- Slides along a crane track and carries the clip of an air hose that hangs in loops below.
- Datum: the track's underside, and the middle of its slot.
- Track: slot 18 mm wide between two lips 3.6 mm thick; the space inside is 57.8 mm wide.
- A fixed stop with a rubber buffer hangs inside the track, its lowest point at 14 mm; the part must pass below it.
- Hose clip: steel, with 1.8 mm under the head of its M5 x 12 screw. It hangs below the slot and must not rub on the track.
- Load: the weight and tow of one loop of 12 mm hose, a few newtons, pulling below the slot.
- It must slide unlubricated, in cutting dust.
- Yearly need: 600.

Dry sliding on a steel track with a few newtons calls for a plastic; acetal slides without grease and holds a thread. At 600 a year a mould isn't repaid, so the part is milled from a block.

It is a T in section. The head is 36 mm wide and rests 9 mm on each lip. It is 7 mm thick, so its top is at 10.6 mm and passes the stop with 3.4 mm to spare. The neck is 16 mm wide and has 1 mm of play on each side of the slot. It ends 2 mm below the track, which keeps the clip clear.

The hose pulls from below and tries to tip the carrier, so head and neck are 40 mm long. An M5 thread runs through all 12.6 mm; the screw fills 10.2 mm and never reaches the top.

CAD program (CadQuery, mm):

```python
"""Hose carrier."""

import cadquery as cq

TRACK_T = 3.6
RUN_Z = TRACK_T
CARRIER_L, CARRIER_W, CARRIER_R, CARRIER_HEAD, CARRIER_NECK, CARRIER_FOOT = 40, 36, 4, 7, 16, -2  # it slides on the lips, and its hose clip hangs under the slot
CARRIER_TOP = RUN_Z + CARRIER_HEAD
UP = (True, True, False)

carrier = (
    cq.Workplane("XY", origin=(0, 0, RUN_Z))
    .box(CARRIER_L, CARRIER_W, CARRIER_HEAD, centered=UP)
    .edges("|Z")
    .fillet(CARRIER_R)
)
neck = cq.Workplane("XY", origin=(0, 0, CARRIER_FOOT)).box(
    CARRIER_L, CARRIER_NECK, RUN_Z - CARRIER_FOOT, centered=UP
)
bore = (
    cq.Workplane("XY", origin=(0, 0, CARRIER_FOOT))
    .circle(5 / 2)
    .extrude(CARRIER_TOP - CARRIER_FOOT)
)
carrier = carrier.union(neck).cut(bore)

result = carrier
```
